Two battery packs lie one on the other in a combat robot, between two end plates. The box's floor, its lid and its outer side are still open. One part should close all three; three are needed a year.

- Packs: 137 x 105 x 52 mm and 1.25 kg each. 2 mm rubber pads lie between them and the floor and lid.
- End plates: 10 mm thick, their middles 74 mm either side of the box's centre. On each of the three sides their edges have M5 threads 20 mm either side of the centre line.
- Shock: 40 g in any direction, with both packs pushing on one side.
- The lid comes off at every battery change.
- Cooling air should reach the packs, and leads leave at the outer side. Their sockets are 12 mm high, with their middles 39 mm above and below the box's centre.
- Along the packs there is room for 180 mm.

All three sides have the same four threads, so one flat strap fits each. It doesn't cover the whole side, which leaves the packs open to air and the leads a way out: at 58 mm wide its edges lie 29 mm from the centre, and the sockets begin at 33 mm.

At 40 g both packs push with 2.5 × 392 = 980 N, spread over 137 mm between screws 148 mm apart. That bends the strap with 19.5 N·m. At 58 mm wide and 3 mm thick its section is 87 mm³, so the stress is 224 MPa. 6061-T6 yields at about 276 MPa. A 2 mm sheet would see over 500 MPa and bend.

The strap is 164 mm long and so reaches 8 mm past the screws' centres, over the full thickness of the end plates. Its corners are rounded by 6 mm, so that they don't catch hands or leads at a battery change.

The four holes are 5.5 mm for M5. Outline and holes are laser cut in one go, and nothing is bent.

CAD program (CadQuery, mm):

```python
"""Battery strap. From stop to stop: under the packs, outside them, and over them as the lid."""

import cadquery as cq

CLEAR = {3: 3.4, 4: 4.5, 5: 5.5, 6: 6.6, 8: 9, 12: 13}
SHEET = 3
PACK = (137, 105, 52)
PACK_PLAY = 0.5
STOP_T = 10
STOP_U = PACK[0] / 2 + PACK_PLAY + STOP_T / 2
STRAP = (2 * STOP_U + 16, 58)
STRAP_ROWS = (-20, 20)
STRAP_HOLES = [(end * STOP_U, y) for end in (-1, 1) for y in STRAP_ROWS]


strap = (
    cq.Workplane("XY")
    .rect(*STRAP)
    .extrude(SHEET)
    .edges("|Z")
    .fillet(6)
    .cut(cq.Workplane("XY").pushPoints(STRAP_HOLES).circle(CLEAR[5] / 2).extrude(SHEET))
)

result = strap
```
